The inner frame of our disinfection robot needs four uprights, 600 a year. They stand on a steel deck, which is the datum, and a roof plate lies on them with its underside at 687.5 mm.

Lengthwise members 20 mm square butt against each upright, centred at 10, 332 and 677.5 mm. The two front uprights hold an electronics tray with M6 screws from the front, at 75 and 425 mm. The two rear ones hold a tank stop with one M6 screw from behind, at 75 mm.

Across the robot there is a tank 20 mm inboard of the upright's centre line.

The worst load is a person pushing at the top with 120 N, shared by four. Disinfectant may drip on the frame.

Square tube 20 × 20 × 1.5 mm matches the members that butt against it, so the weld faces are flush. It stays 10 mm clear of the tank.

Each upright takes 30 N at the top. As a bare cantilever it has 18 N m at the lower cross hole, where the section modulus falls to about 285 mm³. That gives 65 MPa, low for S235, and the frame's other members relieve it further.

A 1.5 mm wall is too thin for an M6 thread, and a screw would crush the tube. The cross holes are therefore 12.1 mm, right through both walls, for 12 mm threaded sleeves that are welded in.

All four are drilled alike at 75 and 425 mm. At the rear the upper hole simply stays open, and there is only one part to stock. The tube is sawn to 687.5 mm, drilled, and powder coated after welding.

The model, in CadQuery:

```python
"""Post."""

import cadquery as cq

SKIN = 1.5  # sheet of all covers
PLATE = 2  # sheet of the light brackets
HEAVY = 3  # sheet of deck and suspension
DECK_Z = 272
DECK_TOP = DECK_Z + HEAVY
CAP_TOP = 966
SECTION, SECTION_WALL = 20, 1.5
SLEEVE_HOLE = 12.1
TIE_Z = CAP_TOP - SKIN - PLATE
POST_L = TIE_Z - DECK_TOP
TRAY_BOLT_Z = (350, 700)


def box_tube(length):
    inside = SECTION - 2 * SECTION_WALL
    bore = cq.Workplane().rect(inside, inside).extrude(length).edges("|Z").fillet(1)
    return (
        cq.Workplane()
        .rect(SECTION, SECTION)
        .extrude(length)
        .edges("|Z")
        .fillet(SECTION_WALL + 1)
        .cut(bore)
    )


sleeve_holes = (
    cq.Workplane("YZ")
    .pushPoints([(0, z - DECK_TOP) for z in TRAY_BOLT_Z])
    .circle(SLEEVE_HOLE / 2)
    .extrude(SECTION, both=True)
)
post = box_tube(POST_L).cut(sleeve_holes)

result = post
```
